- Wall-mounted body of a fire alarm panel; dry rooms, IP30; 4,000 a year.
- Datum: centre of the back's outer face, x right, y up, z forward.
- Door rim: 355.6 × 297.6 mm inside, from z 59 forward; its top and bottom are bevelled inward at 45° from z 75.5; door's inner face z 85.8.
- Hinge flags lie outside the left wall at x −175.7, y −135 to −105 and 75 to 105.
- Lock cam pulls forward with 70 N at z 75, y 0, reaching x 168; unlocked, it reaches x 156.
- Two foam pads, 10 mm across, front right at y ±35.
- Two loose batteries, 151 × 65 × 94 mm, 2.1 kg each.
- Five 5 mm wall screws; twelve 20 mm cable entries, top or back.
- Buzzer inside, left.
- Holes in back:
  - 4.2 mm: x −151, −62, 27 at y −19, 89; x 54, 150 at y −12.5, 42.5
  - 3 mm: x 51, 91, 133, 153 at y 92; x −99, −11 at y 107
  - 4 mm: (73, 98), (−140, 108)

The box has to slip inside the door's rim, carry 4.2 kg of batteries and give the cam something to pull on. I fold it from 1.2 mm DC01 steel, punched on a turret, welded at the corners and powder coated. No press tool is needed at 4,000 a year.

At 351.4 × 293.4 mm it leaves 2.1 mm to the rim, under IP30's 2.5 mm. Side flanges 15 mm wide put their rear face at z 75. The right one starts at x 160.7, so the cam overlaps it by 7.3 mm and clears it when unlocked. They stop at y −45 so that the brake's punch can fold the bottom wall.

That wall ends in a lip standing 10.8 mm above the inside floor, which keeps the batteries from sliding out. Dished feet hold the back 3 mm off the wall, and a keyhole lets one person hang the box first. There are 16 knockouts, each held by two tabs. Thirteen 2 mm slots at the left let the buzzer out and air in.

The part in CadQuery (millimetres):

```python
"""Back box."""

import cadquery as cq

T, BEND_R = 1.2, 1.5
OUT_R = BEND_R + T
SEAM = 0.2  # between flanges at a corner
WIDTH = 358
HEIGHT = 300
STANDOFF_D = 4.2
DEPTH, FLANGE, DISH_H = 90, 15, 3
DOOR_GAP, BOX_FRONT, LIP = 2.1, 10.8, 12  # the lip on the bottom wall keeps the batteries in
BOX_W, BOX_H, BOX_BACK = WIDTH - 2 * (T + DOOR_GAP), HEIGHT - 2 * (T + DOOR_GAP), DEPTH - DISH_H
BOX_D = BOX_BACK - BOX_FRONT
CORNER_RELIEF = 0.4
EDGE_D = BOX_D - OUT_R - CORNER_RELIEF  # a wall without a flange; the top one stays clear of the door's bevel
FLANGE_LOW = -45  # the side flanges end here, so that the brake's punch can fold the bottom wall
FIXING_Y, DISH_D, WALL_HOLE = 125, 14, 5.5  # for 5 mm wall screws
DISH_AT = [(x, y) for y in (-FIXING_Y, FIXING_Y) for x in (-155, 155)]
KEYHOLE_DISH, KEYHOLE_D, KEYHOLE_L = 24, 11, 8
KNOCKOUT_D, KNOCKOUT_H, KNOCKOUT_PITCH = 20, 0.9, 30  # for M20 cable glands
KNOCKOUT_TAB, DIE_GAP = 2, 0.1  # each slug is sheared through, and hangs by two tabs
TOP_KNOCKOUTS, TOP_KNOCKOUT_Z = 10, 30
REAR_KNOCKOUTS = [(i * KNOCKOUT_PITCH, FIXING_Y) for i in (-3.5, -2.5, -1.5, 1.5, 2.5, 3.5)]
STUD_D = 4
VENT, VENT_Z = (40, 2), 32  # slots beside the buzzer, which also air the batteries
VENT_Y = [5 * i for i in range(-4, 9)]
MAIN_AT = (-62, 35)
MAIN_HOLES = [(x, y) for y in (-54, 54) for x in (-89, 0, 89)]
PSU_AT = (102, 15)
PSU_HOLES = [(0, -27.5), (0, 27.5)]
TRAY_HOLES = [(x, y) for _, y in PSU_HOLES for x in (-48, 48)]
BLOCK_AT = (112, 92)
BLOCK_HOLES = [(-21, 0), (21, 0)]
BLOCK_STUD = 3
COVER_AT = (PSU_AT[0], BLOCK_AT[1])
COVER_W = 90
COVER_EAR = 12
COVER_HOLES = [(side * (COVER_W + COVER_EAR) / 2, 0) for side in (-1, 1)]
EARTH_AT = (73, 98)
BOND_AT = (-140, 108)
BAR_AT = (-55, 107)
BAR_WAYS = 10
BAR_PITCH = 8
BAR_HOLES = [(side * (BAR_WAYS + 1) * BAR_PITCH / 2, 0) for side in (-1, 1)]
ON_FLOOR = (True, True, False)


def shifted(origin, points):
    return [(origin[0] + x, origin[1] + y) for x, y in points]


def box_holes():
    """Places and diameters of the holes for what is clinched into the back of the box."""
    return [(shifted(BLOCK_AT, BLOCK_HOLES) + shifted(COVER_AT, COVER_HOLES) + shifted(BAR_AT, BAR_HOLES), BLOCK_STUD),
            ([EARTH_AT, BOND_AT], STUD_D), (shifted(MAIN_AT, MAIN_HOLES) + shifted(PSU_AT, TRAY_HOLES), STANDOFF_D)]


def folded(plane, width, reach):
    """Sheet folded all the way round, as deep as the box, with its corners relieved at the back."""
    outside = cq.Sketch().rect(width, BOX_D).vertices().fillet(OUT_R)
    inside = cq.Sketch().rect(width - 2 * T, BOX_D - 2 * T).vertices().fillet(BEND_R)
    middle = (0, 0, BOX_D / 2)
    sheet = cq.Workplane(plane, origin=middle).placeSketch(outside).extrude(reach, both=True)
    hollow = cq.Workplane(plane, origin=middle).placeSketch(inside).extrude(reach, both=True)
    relief = 2 * (OUT_R + CORNER_RELIEF)
    corners = cq.Workplane("XY").rarray(BOX_W, BOX_H, 2, 2).box(relief, relief, relief)
    return sheet.cut(hollow).cut(corners)


def knockout():
    """A slug pushed into the box, with the two tabs that tie it to the sheet."""
    base = (0, 0, KNOCKOUT_H)
    tabs = cq.Workplane("XY", origin=base).box(KNOCKOUT_D + 1, KNOCKOUT_TAB, T - KNOCKOUT_H, centered=ON_FLOOR)
    return cq.Workplane("XY", origin=base).circle(KNOCKOUT_D / 2 - DIE_GAP).extrude(T).union(tabs).val()


# Its corner seams are drawn open; they are welded and dressed before coating
x, y, slug = BOX_W / 2, BOX_H / 2, knockout()
sides = (
    folded("XZ", BOX_W, y - T - SEAM)
    .cut(cq.Workplane("XY", origin=(0, 0, EDGE_D)).box(BOX_W - 2 * FLANGE, BOX_H, FLANGE, centered=ON_FLOOR))
    .cut(cq.Workplane("XY", origin=(0, FLANGE_LOW - y, EDGE_D)).box(2 * BOX_W, BOX_H, FLANGE, centered=ON_FLOOR))
)
ends = folded("YZ", BOX_H, x - T - SEAM).cut(
    cq.Workplane("XY", origin=(0, LIP, EDGE_D)).box(BOX_W, BOX_H, FLANGE, centered=ON_FLOOR)
)
box = sides.union(ends)

vents = (
    cq.Workplane("YZ", origin=(-x, 0, 0))
    .pushPoints([(at, VENT_Z) for at in VENT_Y])
    .slot2D(*VENT, 90)
    .extrude(T)
)
box = box.cut(vents)

for places, d in (DISH_AT, DISH_D), ([(0, FIXING_Y)], KEYHOLE_DISH):
    cone = cq.Solid.makeCone(d / 2, d / 2 + DISH_H, DISH_H)
    dishes = cq.Workplane("XY", origin=(0, 0, -DISH_H)).pushPoints(places).eachpoint(
        lambda loc: cone.moved(loc), useLocalCoordinates=True
    )
    box = box.union(dishes).cut(dishes.translate((0, 0, T)))

top = cq.Workplane("XZ", origin=(0, y, TOP_KNOCKOUT_Z))
top_row = [((i - (TOP_KNOCKOUTS - 1) / 2) * KNOCKOUT_PITCH, 0) for i in range(TOP_KNOCKOUTS)]
for plane, places in (top, top_row), (cq.Workplane("XY"), REAR_KNOCKOUTS):
    box = box.cut(plane.pushPoints(places).circle(KNOCKOUT_D / 2).extrude(T, combine=False))
    box = box.union(plane.pushPoints(places).eachpoint(lambda loc: slug.moved(loc), useLocalCoordinates=True))

for places, d in *box_holes(), (DISH_AT, WALL_HOLE), ([(0, FIXING_Y - KEYHOLE_L / 2)], KEYHOLE_D):
    box = box.cut(cq.Workplane("XY").pushPoints(places).circle(d / 2).extrude(DISH_H, both=True))
box = box.cut(
    cq.Workplane("XY").center(0, FIXING_Y).slot2D(KEYHOLE_L + WALL_HOLE, WALL_HOLE, 90).extrude(DISH_H, both=True)
)

result = box
```
